The underside of a drone's motor controller is an open housing filled with soft potting, which this part must close against knocks and spray. The housing's rim is 76.8 × 49 mm, with corners of 3.3 mm radius at the inboard end and square ones outboard; its M2.5 threads, 7 mm deep, lie 3.2 and 73.6 mm from the outboard edge and 21.2 mm to either side of the centre line. The aircraft's arm tube passes 5 mm below the rim, and 1,500 controllers are built a year.

Nothing loads the lid but handling, so a flat sheet does. It is laser cut from 5052-H32, which stands up to weather, and follows the rim: 76.8 × 49, with the two inboard corners rounded at 3.3.

The screws set the thickness. A countersunk M2.5 head needs a cone 5.6 across over a 2.9 hole, which is 1.35 deep. In 2 mm sheet that leaves 0.65 of straight hole below the cone; 1.5 mm sheet would leave 0.15, close to a knife edge.

With the heads flush, the outside stays flat and clears the arm tube by 3. Four screws, one near each corner, are enough for so stiff a plate.

CAD program (CadQuery, mm):

```python
"""ESC lid.

X runs inboard, from 0.2 outboard of the lid's outboard edge; Z runs from the lid's outer face towards the housing.
"""

import cadquery as cq

CLEAR = {2.5: 2.9, 3: 3.4, 4: 4.5}
SINK_RATIO = 2.24  # ISO 10642 head
DECK_W = 49
ESC_FROM = 0.2
ESC_END = 77
ESC_CORNER = 3.3
LID_T = 2
LID_BOLT_X = (3.4, 73.8)
LID_BOLT_Y = 21.2


def both_sides(xs, y):
    return [(x, side * y) for x in xs for side in (-1, 1)]


LID_BOLTS = both_sides(LID_BOLT_X, LID_BOLT_Y)

OUTER_FACE = cq.Plane(origin=(0, 0, 0), xDir=(1, 0, 0), normal=(0, 0, -1))

lid = (
    cq.Workplane("XY", origin=(ESC_FROM, 0, 0))
    .box(ESC_END - ESC_FROM, DECK_W, LID_T, centered=(False, True, False))
    .edges("|Z and >X")
    .fillet(ESC_CORNER)
    .copyWorkplane(cq.Workplane(OUTER_FACE))
    .pushPoints(LID_BOLTS)
    .cskHole(CLEAR[2.5], 2.5 * SINK_RATIO, 90)
)

result = lid
```
